Four in-line sockets for the wrist motors need a fixed home under a robot's forearm lid, where a technician can unplug them by hand.

Zero is midway between two M4 threads, 31 mm apart across the arm, in a flat aluminium face. The sockets point rearward. Their collars and barbs grip a panel 2 mm thick, whose rear face must be 13 mm behind zero, with the socket axes 13 mm above the face. Across the arm they stand at 23 and 8 mm (bodies 9.7 wide, 8.3 high) and at -8 and -23 mm (9 wide, 5.5 high). The socket bodies reach 9 mm forward of the panel's rear face. They go through the panel from the front, mouth first, and so does the catch for the plug's latch, which stands on top of each body near its mouth, 2 mm wide and 1 mm high.

A cable-tie mount ends 8 mm in front of zero. The lid leaves 22 mm of height and 33 mm to each side, with its upper inside corners rounded 7 mm. Unplugging takes about 30 N. 300 a year.

The sockets need an upright 2 mm panel and the threads need a flat foot, so an angle of 2 mm DC01 sheet gives both. It is laser-cut, bent once and zinc plated.

The upright is 62 mm wide and 20 mm high. Its top corners are rounded 4 mm to clear the lid's. The four windows are 0.2 mm larger than the socket bodies each way, which keeps them from rattling much. With its catch, though, each socket is 0.8 mm higher than such a window, so each window has a notch in the middle of its upper edge, 2.4 mm wide and 1 mm deep, that lets the catch through. At least 5 mm of steel stays between windows, and 2.75 mm above the tall ones, or 1.75 mm at their notches.

The foot is 20 mm long and stops 1 mm short of the tie mount. Its two M4 screws have heads that end 6 mm above the face, while the lowest socket body starts at 8.85 mm, so the screws fit under the sockets. The 30 N pull is small for the full-width bend.

CAD program (CadQuery, mm):

```python
"""Socket strip. Holds the sockets of the wrist motors. x = 0 is the panel's rear face, 13 mm behind the brief's zero; x points rearward, and z up from the aluminium face"""

import cadquery as cq

CLEARANCE = {3: 3.4, 4: 4.5, 5: 5.5, 6: 6.6, 8: 9, 10: 11, 12: 13.5, 14: 15.5}
INLINE = {"power": (9.7, 8.3, 4), "encoder": (9, 5.5, 3.5)}
LEAD_TIE_HIGH = 13
STRIP_THICK = 2
STRIP_FOOT = 20
STRIP_HIGH = 20
STRIP_HALF = 31
STRIP_CORNER = 4
STRIP_PLAY = 0.2
STRIP_NOTCH = (2.4, 1)  # width and depth; the catch on top of each socket goes through it
STRIP_SCREWS = ((-13, -15.5), (-13, 15.5))
STRIP_SOCKETS = {"J5 power": 23, "J6 power": 8, "J5 encoder": -23, "J6 encoder": -8}
UP = (0, 0, 1)
FRONT = (-1, 0, 0)


def strip_windows(x, plane, depth):
    """The cut-outs for the four sockets, in a row at x."""
    windows = cq.Workplane(plane)
    for name, y in STRIP_SOCKETS.items():
        wide, high, _ = INLINE[name.split()[1]]
        windows = (
            windows.moveTo(x, y)
            .rect(high + STRIP_PLAY, wide + STRIP_PLAY)
            .extrude(depth)
            .moveTo(x, y)
            .rect((high + STRIP_PLAY) / 2 + STRIP_NOTCH[1], STRIP_NOTCH[0], centered=(False, True))  # the sketch's x points up the panel
            .extrude(depth)
        )
    return windows


t = STRIP_THICK
strip = (
    cq.Workplane("XZ")
    .moveTo(-STRIP_FOOT, 0)
    .lineTo(-2 * t, 0)
    .tangentArcPoint((0, 2 * t), relative=False)
    .lineTo(0, STRIP_HIGH)
    .lineTo(-t, STRIP_HIGH)
    .lineTo(-t, 2 * t)
    .tangentArcPoint((-2 * t, t), relative=False)
    .lineTo(-STRIP_FOOT, t)
    .close()
    .extrude(STRIP_HALF, both=True)
)
strip = strip.edges("|Z and <X").fillet(STRIP_CORNER)
strip = strip.edges("|X and >Z").fillet(STRIP_CORNER)

screws = cq.Workplane("XY").pushPoints(STRIP_SCREWS).circle(CLEARANCE[4] / 2).extrude(t)
panel = cq.Plane(origin=(0, 0, 0), xDir=UP, normal=FRONT)
strip = strip.cut(screws).cut(strip_windows(LEAD_TIE_HIGH, panel, t))

result = strip
```
